- The face of a slide's carriage that tools bolt to; 200 a year.
- It rests on two rows of steel spacers, 92 mm long, from 35 to 46 mm either side of the centre line.
- Tool: four M5 bolts on an 80 mm square about the centre, running down through the spacers. The tool may cover the whole face and must lie flat.
- Four M4 screws at 42 mm along the travel and 80 across clamp the carriage together from above.
- A fixed cover runs between the spacers, 1.3 mm below their top.
- Load: 10 kg, and 340 N along the travel.
- Indoors, dry, with chips falling on it.

Nothing may stand above the face, so the clamping screws are countersunk. An M4 head needs a 90° sink 2.23 mm deep. In 3 mm plate that leaves 0.77 mm of plain hole below it. Each sink is cut straight into the face, without a spot face: the head bears on its cone alone, and the sink, 8.96 mm across at the plate's face, already brings it flush. Spot faces 11 mm across and 0.4 deep would cost four cuts, hold chips and leave a rim only 0.5 mm wide at the plate's edge; the plain sinks leave 1.5 mm.

The plate spans 70 mm between the spacers. The full 100 N at mid-span gives 1,750 / 138 = 13 MPa and under 0.02 mm of sag, far from the cover 1.3 mm below. The tool's bolts stand over the spacers, so tightening them squeezes solid steel and doesn't bend the plate.

It is laser-cut from S235, 92 mm square like the spacers' length, with corners chamfered 3 mm. Holes and sinks are finished on the mill, and the plate is blackened. The tool's holes are 5.3 mm, a close fit on M5.

The part in CadQuery (millimetres):

```python
"""Top plate."""

import cadquery as cq

SHEET_T = 3
CLEAR = {2.5: 2.9, 3: 3.4, 4: 4.5, 5: 5.5, 6: 6.6}
SINK = {4: 8.96}  # ISO 10642 head
TABLE, TABLE_CHAMFER = 92, 3
TOOL_SQUARE = 80
TOOL_HOLE = 5.3
STACK_PITCH, STACK_M = 42, 4  # the M4 screws have only 3 mm of thread, in the plate under the spacers: 1.5 N m and thread locker


def corners(a, b):
    return [(i * a / 2, j * b / 2) for i, j in ((-1, -1), (1, -1), (1, 1), (-1, 1))]


TOOL_POINTS = corners(TOOL_SQUARE, TOOL_SQUARE)
STACK_POINTS = corners(STACK_PITCH, TOOL_SQUARE)

plate = (
    cq.Workplane("XY")
    .box(TABLE, TABLE, SHEET_T, centered=(True, True, False))
    .edges("|Z")
    .chamfer(TABLE_CHAMFER)
)
plate = (
    plate.faces(">Z")
    .workplane(origin=(0, 0, SHEET_T))
    .pushPoints(TOOL_POINTS)
    .hole(TOOL_HOLE)
)
plate = (
    plate.faces(">Z")
    .workplane(origin=(0, 0, SHEET_T))
    .pushPoints(STACK_POINTS)
    .cskHole(CLEAR[STACK_M], SINK[STACK_M], 90)
)

result = plate
```
